- Users count oil drops through a clear dome on a lubricator. Oil rises between the dome and this part, passes a needle at its top and must fall inside it as visible drops.
- Datum: the floor of its seat in the body, on the axis; heights in mm.
- Body: bore 10 up to 4.4, then widening. A 5 mm drip hole leads down from the floor. Oil enters from the side at 7.5.
- O-ring: 7.5 × 1.5, lying on the floor, keeps oil from leaking past below.
- Dome: inside 10.4 across at 11, 10 at 32, 8.4 at its ceiling at 36, where a 5.7 hole in the middle takes the needle. It must keep this part from lifting out.
- Needle, from above: tip 1.1 widening to 1.4 over 3 mm, then a 45° cone that shuts at 33.5.
- Nearly equal pressure inside and out; mineral oil; 0 to 50 °C.
- 20,000 a year.

Drops inside the spout must be seen from outside, so it is moulded in clear polycarbonate.

It is a slim tube, 7.8 mm across above its flange and 7.2 mm at the top, with walls of about 1 mm. About 1 mm or more stays free inside the dome for the rising oil. The roof at 33.5 mm has a 1.4 mm hole, whose edge the needle's cone shuts. The hole is 4.5 mm long and ends in a small nose that hangs 2 mm below the roof. Drops form there instead of creeping along the wall.

The foot is 7.6 mm across, which leaves 1.2 mm for the 1.5 mm O-ring, a 20 % squeeze. A 20 degree lead-in helps the ring on, and a 9.8 mm flange keeps it down.

Four posts on the roof reach 35.6 mm, 0.4 mm under the dome's ceiling. They hold the spout down, and oil flows between them. A flat on the flange carries the gate, so its mark cannot touch the bore.

The part in FreeCAD (millimetres):

```python
"""Drip spout. Stands in the body with an O-ring round its foot. Oil rises outside it, passes the needle in its roof and drips inside"""

import FreeCAD as App
import Part
from FreeCAD import Vector
from math import radians, tan

PLAY = 0.2  # off the flange's diameter in its bore; twice this stays free over the posts
SEAL_LEAD = 20  # angle of an O-ring's lead-in, ISO 3601-2
BOSS_Z = 37
DOME_CEILING = 17
GLAND = 1.2
SPOUT_Z, SPOUT_D, SPOUT_H, SPOUT_FOOT, SPOUT_FLAT_X, ORIFICE = 18, 10, 33.5, 2, 4.4, 1.4
SPOUT_LEAD = 0.6


def lean(length, angle):
    return abs(length) * tan(radians(angle))


def turned(*outline):
    """Revolves an outline of (r, z) about z."""
    points = [Vector(x, 0, z) for x, z in outline]
    section = Part.Face(Part.makePolygon(points + points[:1]))
    return section.revolve(Vector(0, 0, 0), Vector(0, 0, 1), 360)


r, flange, top = SPOUT_D / 2 - GLAND, (SPOUT_D - PLAY) / 2, SPOUT_H
foot_r = r - lean(SPOUT_LEAD, SEAL_LEAD)
spout = turned((2.8, 0), (foot_r, 0), (r, SPOUT_LEAD), (r, SPOUT_FOOT),
               (flange, SPOUT_FOOT), (flange, SPOUT_FOOT + 1.5), (r + 0.1, SPOUT_FOOT + 1.5), (r - 0.2, top),
               (ORIFICE / 2, top), (ORIFICE / 2 + 0.05, top - 4.5), (1.4, top - 4.5), (1.85, top - 3.7), (1.9, top - 2.5), (2.5, top - 2.5))

# both edges of the lead-in
lead_edges = [e for e in spout.Edges
              if isinstance(e.Curve, Part.Circle)
              and e.Curve.Center.z < SPOUT_LEAD + 0.01
              and e.Curve.Radius > foot_r - 0.01]
spout = spout.makeFillet(0.2, lead_edges)

# a flat on the flange keeps the gate's vestige off the bore
spout = spout.cut(Part.makeBox(2, SPOUT_D, top, Vector(SPOUT_FLAT_X, -SPOUT_D / 2, 0)))

# the dome's ceiling stands just over these
pad_h = BOSS_Z + DOME_CEILING - SPOUT_Z - 2 * PLAY - top
pad = Part.makeBox(1.1, 1.6, pad_h, Vector(2.9 - 1.1 / 2, -1.6 / 2, top))
pads = [pad.rotated(Vector(0, 0, 0), Vector(0, 0, 1), angle) for angle in (0, 90, 180, 270)]

result = spout.multiFuse(pads).removeSplitter()
Part.show(result)
```
